Each wheel of our pool robot turns on its own short axle, because the filter fills the space between left and right. Please design that axle; we need 80,000 a year.

Measure outward from the seat on the tub's inner wall, a flat 35 mm wide. From there a plastic boss with a 10 mm bore runs out to 20.7 mm. The wheel's plain bush, bore 10.4 mm, runs from 21.0 to 43.5 mm. A cap that keeps the wheel on stands on the axle's end at 44.5 mm, held by an M4 screw that reaches 7.7 mm into the axle.

There is 15 mm of room inside the seat once the filter is in. Set down full of water on two wheels, the robot puts 150 N on each, 35.5 mm out. Everything runs flooded in chlorinated or salt water.

The axle must not work outward through the boss, so it goes in from inside the tub and carries a head, 16 mm across and 3 mm thick, that bears on the seat. The material is 316 stainless for the pool water.

At this volume a cold-headed blank beats turning. The head takes only about 7.4 mm of wire, so one blow forms it. The shank is then knurled next to the head, and the end drilled and tapped. The knurl must end 16 mm from the head, inside the boss: the bush starts at 21.0 mm and needs a smooth shank, or it is filed away. Its 60 ridges measure 10.3 mm across, so they bite 0.15 mm deep into the boss's bore all round, and hold the axle where the plastic's grip on a smooth shank would slacken with time.

The shank is 10.08 mm, slightly over the boss's bore, so it presses in and doesn't turn. In the bush it leaves 0.32 mm of play. Worst bending is where it leaves the boss: 150 N × 14.8 mm on a solid 10 mm section gives 23 MPa, which is low for this steel.

The M4 thread is 11 mm deep with its drilling to 14 mm, so the screw can't bottom. A 0.6 mm chamfer leads the end into boss and bush.

The part in CadQuery (millimetres):

```python
"""Axle. Pressed into the tub's boss from inside; the knurl next to the head bites into the boss."""

import cadquery as cq

AXLE_D, AXLE_HEAD_D, AXLE_HEAD_T = 10, 16, 3  # stub axles leave the tub free for the filter
AXLE_SEAT_X = 139.5
AXLE_END_X = 184
AXLE_L = AXLE_END_X - AXLE_SEAT_X
AXLE_SHANK = AXLE_D + 0.08
AXLE_HEAD_R = 1
AXLE_CHAMFER = 0.6
AXLE_TAP = (11, 14)
AXLE_KNURL = 16  # it ends inside the boss: the bush needs a smooth shank
RIDGES, CREST_D, ROOT_D = 60, 10.3, 9.86  # rolled from the shank: the ridges rise as the grooves sink

head = (
    cq.Workplane("XY")
    .circle(AXLE_HEAD_D / 2)
    .extrude(-AXLE_HEAD_T)
    .faces("<Z")
    .edges()
    .fillet(AXLE_HEAD_R)
)

# the knurl
knurl = (
    cq.Workplane("XY")
    .circle(ROOT_D / 2)
    .extrude(AXLE_KNURL)
    .polarArray(CREST_D / 2 - 0.24, 0, 360, RIDGES)
    .polygon(4, 2 * 0.24)
    .extrude(AXLE_KNURL)
)

shank = (
    cq.Workplane("XY", origin=(0, 0, AXLE_KNURL))
    .circle(AXLE_SHANK / 2)
    .extrude(AXLE_L - AXLE_KNURL)
    .faces(">Z")
    .edges()
    .chamfer(AXLE_CHAMFER)
    .faces(">Z")
    .workplane(origin=(0, 0, AXLE_L))
    .hole(2 * 2, AXLE_TAP[0])
    .faces(">Z")
    .workplane(origin=(0, 0, AXLE_L))
    .hole(2 * 1.65, AXLE_TAP[1])
)

result = head.union(knurl).union(shank)
```
